- The belly of an outdoor dinosaur figure has a service opening. This part closes it and carries the piece of foam hide that fills the hole.
- Datum: the middle of the opening. Above the part lie two steel straps, each 25 mm wide and 200 mm long, with their middles 110 mm to either side. Each has two M6 threads, 50 mm to each side of its middle.
- The foam piece is glued underneath. It is 300 x 240 mm with 50 mm corners and weighs about 1 kg. Nothing of the part may show at its edge.
- A fitter opens it from below with one hand tool.
- A loudspeaker plays inside the belly, some 300 mm above the opening and 200 mm further aft. Its sound has to get out here, and so has any rainwater.
- 12 a year.

With only a kilogram of foam to carry, this can be thin: 2 mm S235 sheet, laser-cut and painted. It is 260 x 200 mm with 30 mm corners. That takes in all four threads and leaves 20 mm of foam beyond it all round, so no steel shows.

Four 6.6 mm holes on 220 x 100 mm match the threads in the straps. The screws go in from below through the foam.

Sound and water share nine holes of 11 mm, three by three at 45 mm, which open about 850 mm². They lie between the straps, so no strap covers them. An 11 mm bore also lets an M6 screw's 10 mm head through the foam, so the foam piece needs only one size of hole.

The model, in CadQuery:

```python
"""Hatch plate."""

import cadquery as cq

M6_CLEAR = 6.6
HATCH_PLATE = (260, 200, 2)
HATCH_SCREWS = (220, 100)
HATCH_HOLE, HATCH_VENTS = 11, (45, 45, 3, 3)  # for sound and water; the foam's bores for the screws' heads are the same size

plate = (
    cq.Workplane("XY")
    .box(*HATCH_PLATE, centered=(True, True, False))
    .edges("|Z").fillet(30)
)
plate = (
    plate.faces(">Z").workplane(origin=(0, 0, HATCH_PLATE[2]))
    .rarray(*HATCH_SCREWS, 2, 2).hole(M6_CLEAR)
)
plate = (
    plate.faces(">Z").workplane(origin=(0, 0, HATCH_PLATE[2]))
    .rarray(*HATCH_VENTS).hole(HATCH_HOLE)
)

result = plate
```
